This part insulates the rear end of a twelve-tooth stator, guides its coils and carries their connections. Datum: axis at the stack's end face, z outward; angles anticlockwise seen from outside.

- Teeth: 10 mm wide, from 42.5 to 52.2 mm radius, one at 90° and every 30° on. Slot mouths are 2.8 mm wide. Slot films stand out 3 mm.
- Stack: radial slots 2.5 x 3.1 mm at 56.3 mm radius, at 0° and every 90°.
- Coils: 4.5 mm thick, needle-wound from wire of 0.75 mm over its enamel.
- Connection pins, 1.5 x 15 mm: with a tooth upright, at y = 55.5, x = 1.6 and 8.2 mm; same for every tooth.
- Board: underside z = 13.5, 1.6 mm thick. Holes of 2.4 mm at 56.7 mm radius: 2.2 x 6.5 mm tapping screws at 75°, 105°, 225°, 315°, location at 15° and 165°. Its plug at (0, 44.5) is pushed on.
- Room: 120 mm frame bore outside, 80 mm rotor inside.
- 20,000 a year; flame-retardant.

One moulded ring replaces twelve loose bobbins and places all 24 pins together. PBT-GF30 V0 insulates, resists flame and holds pressed pins.

Over each tooth a rounded saddle lifts the wire 4.5 mm, above the slot films. Cheeks and an outer wall, 9.5 mm high, contain the 4.5 mm coil. Wire leaves through 1.2 mm slots in the wall to pins sunk 3.3 mm.

Four pegs enter the stack's radial slots, so shrinkage changes the ring's size without moving its centre. The rim is 118.4 mm across with four flats. The gate lies on one, and its stub stays inside the rim's circle.

Six posts carry the board at 13.5 mm: four take screws and two end in 2.8 mm pegs. The pegs reach z = 18 and the pins 16.2, so the pegs guide the board first, and only one way round. Pegs of 2 mm would suit six equal holes of 2.4 mm, but would also enter with the board turned by 60°, 150°, 210° or 300°; the pins would then follow, and only a screw that finds no hole would show the mistake. Pegs of 2.8 mm can't enter the screws' holes. They need larger holes of their own: the board's designer is asked to open those at 15° and 165° from 2.4 to 3.2 mm, and without that the board doesn't go on. A separate rest under the plug takes its push.

The part in build123d (millimetres):

```python
"""Terminal insulator. The rear ring, which also bears the coils' terminal pins and the connection board."""

import functools
import math
from build123d import *

CORE_DRAFT = 3
CAST_R = 1
DRILL_POINT, MOUTH = 140, 0.3
TEETH = 12
TOOTH_W = 10
TIP_BACK = 42.5
SLOT_BACK = 52.2
SLOT_MOUTH = 2.8
STACK_HOLE_D, STACK_HOLE_R, PEG_L = 2.5, 56.3, 3  # for the stacking fixture's pins, and then the insulators' pegs
LINER_T = 0.25
LINER_OUT = 3
MOULD_DRAFT, SNUG = 0.5, 0.05
INSULATOR_D, INSULATOR_T, CHEEK_H, SADDLE_H, SADDLE_R = 118.4, 1.5, 9.5, 4.5, 1.2
INSULATOR_FLATS = 117.2  # the gate lies on one of four flats, so that its stub stays inside the rim's circle
LAYER_PITCH = 0.75
LAYERS = 6
LEAD_BEND = 1
COIL_W = TOOTH_W + 2 * (LINER_T + SNUG)
COIL_R = SADDLE_H - LINER_OUT
COIL_BUILD = LAYERS * LAYER_PITCH
TERMINAL_D = 1.5
TERMINAL_SUNK = 3.3
TERMINAL_Y = 55.5
TERMINAL_BOSS_D = 4.2
WRAP_PLAY = 0.15
WIRE_SLOT_W = 1.2
RING_H = 13.5
RING_POST_R, RING_POST_D, RING_REST_W = 56.7, 4.4, 6
RING_SCREW_ANGLES = (75, 105, 225, 315)
RING_SCREW_PILOT = 1.85
RING_SCREW_DEPTH = 6
RING_PEG_ANGLES, RING_PEG_D, RING_PEG_L = (15, 165), 2.8, 4.5  # the pegs take the board before the terminal pins do, and only one way round: they are too thick for its screw holes


def spun(point, angle):
    return tuple(Vector(*point).rotate(Axis.Z, angle))[:2]


def ring_of(point, count, start=0):
    return [spun(point, start + 360 * k / count) for k in range(count)]


def slope(angle):
    return math.tan(math.radians(angle))


STACK_HOLES = ring_of((STACK_HOLE_R, 0), 4)
TOOTH_ANGLES = [360 * k / TEETH for k in range(TEETH)]
RING_SCREWS, RING_PEGS = ([spun((RING_POST_R, 0), angle) for angle in angles] for angles in (RING_SCREW_ANGLES, RING_PEG_ANGLES))
WRAP_R = (TERMINAL_D + WRAP_PLAY + LAYER_PITCH) / 2
LEAD_X = (COIL_W / 2 - COIL_R - LEAD_BEND, COIL_W / 2 + COIL_BUILD - LAYER_PITCH / 2)
TERMINALS = [(x - WRAP_R, TERMINAL_Y) for x in LEAD_X]
COIL_ENDS = [[spun(pin, angle) for pin in TERMINALS] for angle in TOOTH_ANGLES]


def facing_back(z):
    return Plane((0, 0, z), x_dir=(1, 0, 0), z_dir=(0, 0, -1))


def section(points):
    """A closed outline of (radius, z) or (radius, z, corner radius), to revolve."""
    with BuildSketch(Plane.XZ) as sketch:
        with BuildLine():
            Polyline([p[:2] for p in points], close=True)
        make_face()
        for r, z, radius in (p for p in points if len(p) > 2):
            fillet(sketch.vertices().sort_by_distance((r, z, 0))[0], radius)
    return sketch.sketch


def drafted(d, tip, root, draft=CORE_DRAFT, radius=0, blend=0):
    """A cast boss or core pin: diameter d at z = tip, growing toward z = root, with a radius at the tip and a blend into the face at its root."""
    wide, sunk = d / 2 + abs(root - tip) * slope(draft), root + math.copysign(0.2, root - tip)
    foot = [(wide, root, blend), (wide + blend, root), (wide + blend, sunk), (0, sunk)] if blend else [(wide, root), (0, root)]
    with BuildPart() as pin:
        revolve(section([(0, tip), (d / 2, tip, radius) if radius else (d / 2, tip), *foot]), Axis.Z)
    return pin.part


def cored(outline, depth, draft=CORE_DRAFT, radius=CAST_R):
    """The die steel that forms a pocket: it narrows from its outline and has a rounded floor."""
    with BuildPart() as steel:
        for face in outline.faces():
            extrude(face, amount=depth, taper=draft)
        if radius:
            fillet(steel.edges().group_by(Axis(face.center(), face.normal_at()))[-1], radius)
    return steel.part


def hole(d, depth, thread=None, flat=False):
    """A drilled hole from z = 0 down, with a chamfered mouth; thread: (diameter, depth) at its top; flat: without the drill's point."""
    wide, deep = thread or (d, None)
    steps = [(wide / 2, -deep), (d / 2, -deep)] if thread and deep < depth else []
    bottom = d / 2 if steps else wide / 2
    point = 0 if flat else d / 2 / slope(DRILL_POINT / 2)
    with BuildPart() as tool:
        revolve(section([(0, 0), (wide / 2 + MOUTH, 0), (wide / 2, -MOUTH), *steps, (bottom, -depth), (0, -depth - point)]), Axis.Z)
    return tool.part


SLOT_ANGLE = 180 / TEETH


def lip(y):
    """The edge of the slot's mouth, beside the tooth on +y."""
    return (y * slope(SLOT_ANGLE) - SLOT_MOUTH / 2 / math.cos(math.radians(SLOT_ANGLE)), y)


CHEEK_Y, WALL_Y = TIP_BACK - SNUG, SLOT_BACK + SNUG


def saddle_pockets():
    """The steel that hollows the saddles from the stack's side."""
    with BuildSketch() as pockets:
        with PolarLocations((CHEEK_Y + WALL_Y) / 2, TEETH):
            RectangleRounded(WALL_Y - CHEEK_Y - 1, TOOTH_W - 2 * INSULATOR_T, 0.8)
    return cored(pockets.sketch, SADDLE_H - INSULATOR_T, MOULD_DRAFT, radius=0.5)


@functools.cache
def make_insulator():
    """One ring for all teeth, on four pegs: a saddle for each coil's end, between a cheek and the outer wall. z = 0 lies on the stack's end face."""
    with BuildPart() as tooth:
        with BuildSketch(Plane.XZ.offset(-(CHEEK_Y + WALL_Y) / 2)) as saddle:
            Trapezoid(TOOTH_W - 2 * SNUG, SADDLE_H, 90 - MOULD_DRAFT, align=(Align.CENTER, Align.MIN))
            fillet(saddle.vertices().group_by(Axis.Y)[-1], SADDLE_R)
        extrude(amount=(WALL_Y - CHEEK_Y + INSULATOR_T) / 2, both=True)
        with BuildSketch():
            side = [lip(CHEEK_Y - INSULATOR_T), lip(CHEEK_Y)]
            Polygon(*side, *[(-x, y) for x, y in side[::-1]], align=None)
        extrude(amount=CHEEK_H, taper=MOULD_DRAFT)
    with BuildPart() as insulator:
        with BuildSketch():
            Circle(INSULATOR_D / 2)
            Rectangle(INSULATOR_FLATS, INSULATOR_FLATS, mode=Mode.INTERSECT)
        extrude(amount=INSULATOR_T)
        with BuildSketch():
            RegularPolygon(WALL_Y + INSULATOR_T, TEETH, major_radius=False, rotation=SLOT_ANGLE)
        extrude(amount=CHEEK_H, taper=MOULD_DRAFT)
        with BuildSketch(facing_back(CHEEK_H)):
            RegularPolygon(WALL_Y + CHEEK_H * slope(MOULD_DRAFT), TEETH, major_radius=False, rotation=SLOT_ANGLE)
        extrude(amount=CHEEK_H + 1, taper=MOULD_DRAFT, mode=Mode.SUBTRACT)
        with PolarLocations(0, TEETH):
            add(tooth.part)
        add(saddle_pockets(), mode=Mode.SUBTRACT)
        with Locations(STACK_HOLES):
            add(drafted(STACK_HOLE_D - 3 * SNUG, -PEG_L, 0, MOULD_DRAFT, radius=0.5))
    return insulator.part


pins = [pin for coil in COIL_ENDS for pin in coil]
with BuildPart() as insulator:
    add(make_insulator())
    with Locations(pins):
        add(drafted(TERMINAL_BOSS_D, SADDLE_H, INSULATOR_T, MOULD_DRAFT))
    with BuildSketch(facing_back(CHEEK_H), mode=Mode.PRIVATE) as slots:
        with PolarLocations(0, TEETH):
            with Locations([(x, -WALL_Y - INSULATOR_T / 2) for x in LEAD_X]):
                Rectangle(WIRE_SLOT_W, 2 * INSULATOR_T)
    add(cored(slots.sketch, CHEEK_H - SADDLE_H, MOULD_DRAFT, radius=0), mode=Mode.SUBTRACT)
    with Locations([(*pin, SADDLE_H) for pin in pins]):
        add(hole(TERMINAL_D - SNUG, TERMINAL_SUNK, flat=True), mode=Mode.SUBTRACT)
    # six posts for the board, and a rest under its header
    with Locations(RING_SCREWS + RING_PEGS):
        add(drafted(RING_POST_D, RING_H, INSULATOR_T, MOULD_DRAFT))
    with Locations(RING_PEGS):
        add(drafted(RING_PEG_D, RING_H + RING_PEG_L, RING_H, MOULD_DRAFT, radius=0.9))
    with Locations([(*p, RING_H) for p in RING_SCREWS]):
        add(hole(RING_SCREW_PILOT, RING_SCREW_DEPTH, flat=True), mode=Mode.SUBTRACT)
    with BuildSketch(Plane.XY.offset(CHEEK_H)):
        with Locations((0, CHEEK_Y - INSULATOR_T / 2)):
            Rectangle(RING_REST_W, INSULATOR_T - 2 * CHEEK_H * slope(MOULD_DRAFT))
    extrude(amount=RING_H - CHEEK_H, taper=MOULD_DRAFT)

result = insulator.part
```
